We need two small shafts a year, each joining a distance-measuring wheel to its encoder on an indoor robot. Distances run from the outer face of the carrier that holds the bearings. Two 4 x 13 x 5 mm ball bearings sit side by side from 2 to 12 mm behind that face, and the hub of the encoder's code wheel, also 4 mm bore, from 13.3 to 19 mm behind it. The carrier's opening in front of the bearings is 11 mm across.

On the other side goes a wheel 6 mm wide with a 4 mm bore. It must clear the face by 1 mm, and nothing may stand more than 8 mm out. The wheel normally presses with 4 N, or 50 N if a bump uses up its suspension.

Wheel and code wheel must turn as one without wobble, so a single stainless shaft carries both. It is turned with its two seats in one chucking.

A 6 mm shoulder, 3 mm long, separates them. Its rear side stops on the first bearing's inner ring and its front side sets the wheel 1 mm clear of the carrier. Behind it, a 17 mm seat takes both bearings and the code wheel; in front, a 6 mm seat takes the wheel and ends 7 mm out.

Both seats are 3.97 mm, leaving a gap for retaining compound in the bearings, wheel and code wheel. The wheel's centre overhangs the nearer bearing's centre by 8.5 mm. At 50 N that bends the 3.97 mm section with 425 N mm, or 425 / 6.1 = 69 MPa, well below the steel's yield.

The model, in CadQuery:

```python
"""Measuring axle."""

import cadquery as cq

BOND = 0.03
TRACKER_LIP = 2
TRACKER_W = 6

shaft = (
    cq.Workplane("XY", origin=(0, 0, -19))
    .circle((4 - BOND) / 2)
    .extrude(19 + 1 + TRACKER_W)
    .faces("<Z or >Z")
    .edges()
    .chamfer(0.3)
)
collar = cq.Workplane("XY", origin=(0, 0, -TRACKER_LIP)).circle(6 / 2).extrude(TRACKER_LIP + 1)

result = shaft.union(collar)
```
